This is the core of a drop-in cartridge for a water reducing valve. Heights are from the body's shoulder on which it rests.
- Body bores for 2 mm O-rings: 48.2 mm from the shoulder to +4.3 (widening to 49.2 mm by +5.7, and so on up past the clamp ring), 33.2 mm at −3 to −7, 25.2 mm at −29.4 to −33.3. Supply surrounds the part between the lower two. Outlet pressure fills a ring recess in the shoulder, 44.4 mm across, and must reach the diaphragm.
- Clamp ring above, 48.8 mm across, at +7.4. Under it: a diaphragm 45.6 mm across, 1.1 mm thick, with a 2.5 mm edge bead. Squeeze both by about a fifth.
- Stem: 14.9 mm land with O-ring, stroke 3.6 mm; its 22 mm washer rests at +2.7.
- Rubber disc, 19 mm by 3 mm, in a 21.6 mm holder. It rises from −37.8 to shut; compress it 0.6 mm at most.
- Strainer sleeve to carry: 25.7 mm inside, 17.6 mm long.
- Lift: up to 5.0 kN. Water to 70 °C. 60,000 a year.

So many grooves, windows and ledges in one piece call for injection moulding. PPS with 40% glass stays stiff in hot water. Two slides form the outside.

The valve seat is a 15.5 mm bore with a 0.6 mm land, close to the 15.2 mm stem bore, so supply pressure nearly cancels. A stop face 0.6 mm above the seat catches the holder. Four notches in it keep outlet pressure round the seat.

Supply enters by four windows, 15.8 mm high, between 3.4 mm posts. The strainer slides up over them and snaps past two opposite barbs.

Above, a lip 46.7 to 48.8 mm across meets the clamp ring, so the rubber is not the stop. It stands 0.9 mm above the diaphragm's land and 2 mm above the bead groove's floor, which sets both squeezes. The lip carries at most 32 MPa. The 1.7 mm neck beneath it is the weak place and needs a load test.

A 2 mm hole through the flange leads outlet pressure to the diaphragm.

The model, in CadQuery:

```python
"""Seat frame. z = 0 lies 20.3 mm below the body's shoulder, which is at SHOULDER_Z."""

from math import radians, tan

import cadquery as cq

FIT = 0.2  # play on the diameter of a moulded or punched piece
SQUEEZE = 0.2
DISC_SQUEEZE = 0.6
GLAND = 1.6
GROOVE_W = 2.7
SHOULDER_Z = 20.3
GALLERY_D = 44.4
RIM_BORE, UPPER_BORE, LOWER_BORE = 48.2, 33.2, 25.2  # the three O-ring seats
FRAME_TOP_Z, FRAME_WALL, HUB_TOP_Z, DISH_Z = 26.8, 2.5, 23, 22.6
CLAMP_D, REBATE_D, REBATE_Z = 40.4, 43, 25.7  # the land that clamps the diaphragm, and the groove behind it for the bead
LIP_D, LIP_BORE, LIP_FOOT_Z = 48.8, 46.7, 26  # the lip round the bead bears on the clamp ring, at SLIP_Z: it holds the cartridge down and sets the squeeze
RIM_GROOVE_Z, UPPER_GROOVE_Z, LOWER_GROOVE_Z = 21.3, 13.9, -12  # lower flanks
STEM_BORE, SEAT_BORE, SEAT_Z, SEAT_LAND = 15.2, 15.5, -14.5, 0.6
NOTCHES, NOTCH_W, NOTCH_H = 4, 2.5, 0.7  # keep outlet pressure round the seat when the disc holder is on its stop
POST_W, WINDOW_TOP_Z, WINDOW_BOTTOM_Z = 3.4, 11, -4.8  # four windows between four posts
BARB_D, BARB_H, BARB_ANGLE = 26.4, 1.6, 16  # two barbs: the strainer goes oval over them and stays on the frame
VENT_D, VENT_X = 2, 18.4  # lets outlet pressure under the diaphragm
MOULD_DRAFT = 0.6
STRAINER_D, STRAINER_T, STRAINER_H, STRAINER_Z = 26.3, 0.3, 17.6, -5.7
DIAPHRAGM_T = 1.1
UPPER_ROOT = UPPER_BORE - 2 * GLAND
SLIP_Z = FRAME_TOP_Z + DIAPHRAGM_T - SQUEEZE
STOP_Z = SEAT_Z + DISC_SQUEEZE


def outline(*corners):
    """A closed sketch through corners (u, v) or (u, v, radius)."""
    points = [c[:2] for c in corners]
    sketch = cq.Sketch().polygon(points + points[:1])
    for u, v, radius in (c for c in corners if len(c) == 3):
        sketch = sketch.vertices(cq.selectors.NearestToPointSelector((u, v, 0))).fillet(radius).reset()
    return sketch


def revolved(*corners, angle=360):
    """The solid of a half section in the XZ plane."""
    return cq.Workplane("XZ").placeSketch(outline(*corners)).revolve(angle, (0, 0, 0), (0, 1, 0))


def groove(bore, z):
    """The corners of an O-ring groove in the frame, from below."""
    land, root = (bore - FIT) / 2, bore / 2 - GLAND
    return [(land, z - 0.1), (root, z, 0.3), (root, z + GROOVE_W, 0.3), (land, z + GROOVE_W + 0.1)]


def frame_sections():
    """The seat frame's outline from the seat up to the rim, and from there down to the seat on the inside."""
    lean = tan(radians(MOULD_DRAFT))
    rim, upper, lower, bore = (RIM_BORE - FIT) / 2, (UPPER_BORE - FIT) / 2, (LOWER_BORE - FIT) / 2, STEM_BORE / 2
    pocket_z, sleeve, sleeve_z = WINDOW_TOP_Z + FRAME_WALL, STRAINER_D / 2 - STRAINER_T - 0.05, STRAINER_Z + STRAINER_H + 0.1
    outside = [(SEAT_BORE / 2 + SEAT_LAND, SEAT_Z), (SEAT_BORE / 2 + SEAT_LAND + 0.5, STOP_Z), (lower - 0.6, STOP_Z), (lower, STOP_Z + 0.8),
               *groove(LOWER_BORE, LOWER_GROOVE_Z), (lower, WINDOW_TOP_Z - 2), (sleeve, WINDOW_TOP_Z - 1), (sleeve, sleeve_z),
               (upper - 0.7, sleeve_z + 0.2), (upper, sleeve_z + 0.9), *groove(UPPER_BORE, UPPER_GROOVE_Z), (upper, SHOULDER_Z - 0.3, 0.6),
               (GALLERY_D / 2, SHOULDER_Z), (rim, SHOULDER_Z), *groove(RIM_BORE, RIM_GROOVE_Z), (rim, LIP_FOOT_Z - 1.1),
               (LIP_D / 2, LIP_FOOT_Z), (LIP_D / 2, SLIP_Z)]
    inside = [(LIP_BORE / 2, SLIP_Z), (LIP_BORE / 2 - 0.05, REBATE_Z, 0.3), (REBATE_D / 2 + 0.05, REBATE_Z, 0.3),
              (REBATE_D / 2, FRAME_TOP_Z, 0.3), (CLAMP_D / 2, FRAME_TOP_Z, 0.5), (CLAMP_D / 2 - 0.2, DISH_Z, 0.5),
              (UPPER_ROOT / 2 - FRAME_WALL + 0.8, DISH_Z, 1), (UPPER_ROOT / 2 - FRAME_WALL, pocket_z, 0.6), (bore + FRAME_WALL, pocket_z, 0.6),
              (bore + FRAME_WALL - 0.2, HUB_TOP_Z), (bore + 0.6, HUB_TOP_Z), (bore + 0.05, HUB_TOP_Z - 1.5),
              (bore + 0.05 - (HUB_TOP_Z - WINDOW_TOP_Z) * lean, WINDOW_TOP_Z - 1.5), (SEAT_BORE / 2, SEAT_Z)]
    return outside, inside


outside, inside = frame_sections()

# each window widens outwards by 1 degree a side
depth, height = LOWER_BORE / 2, WINDOW_TOP_Z - WINDOW_BOTTOM_Z
spread = depth * tan(radians(1))
window = (
    cq.Workplane("XZ", origin=(0, -POST_W / 2, 0))
    .moveTo(POST_W / 2, WINDOW_BOTTOM_Z)
    .rect(depth, height, centered=False)
    .workplane(offset=depth)
    .moveTo(POST_W / 2 - spread, WINDOW_BOTTOM_Z - spread)
    .rect(depth + 2 * spread, height + 2 * spread, centered=False)
    .loft()
    .edges()
    .fillet(1)
)
window = window.mirror("XZ", union=True)
window = window.mirror("YZ", union=True)

frame = revolved(*outside, *inside).cut(window)

foot, top = (LOWER_BORE - FIT) / 2, STRAINER_Z - 0.1
barb = revolved((foot - 1, top), (BARB_D / 2, top - 0.05), (BARB_D / 2, top - 0.4), (foot, top - BARB_H), (foot - 1, top - BARB_H),
                angle=BARB_ANGLE)
for side in (0, 180):
    frame = frame.union(barb.rotate((0, 0, 0), (0, 0, 1), side - BARB_ANGLE / 2))

notches = (
    cq.Workplane("XY", origin=(0, 0, STOP_Z))
    .polarArray(SEAT_BORE / 2 + SEAT_LAND + 0.6, 45, 360, NOTCHES)
    .rect(FRAME_WALL + 2, NOTCH_W, centered=(False, True))
    .extrude(NOTCH_H, taper=10)
)
vent = cq.Workplane("XY").moveTo(VENT_X, 0).circle(VENT_D / 2).extrude(FRAME_TOP_Z)
frame = frame.cut(notches).cut(vent)

result = frame
```
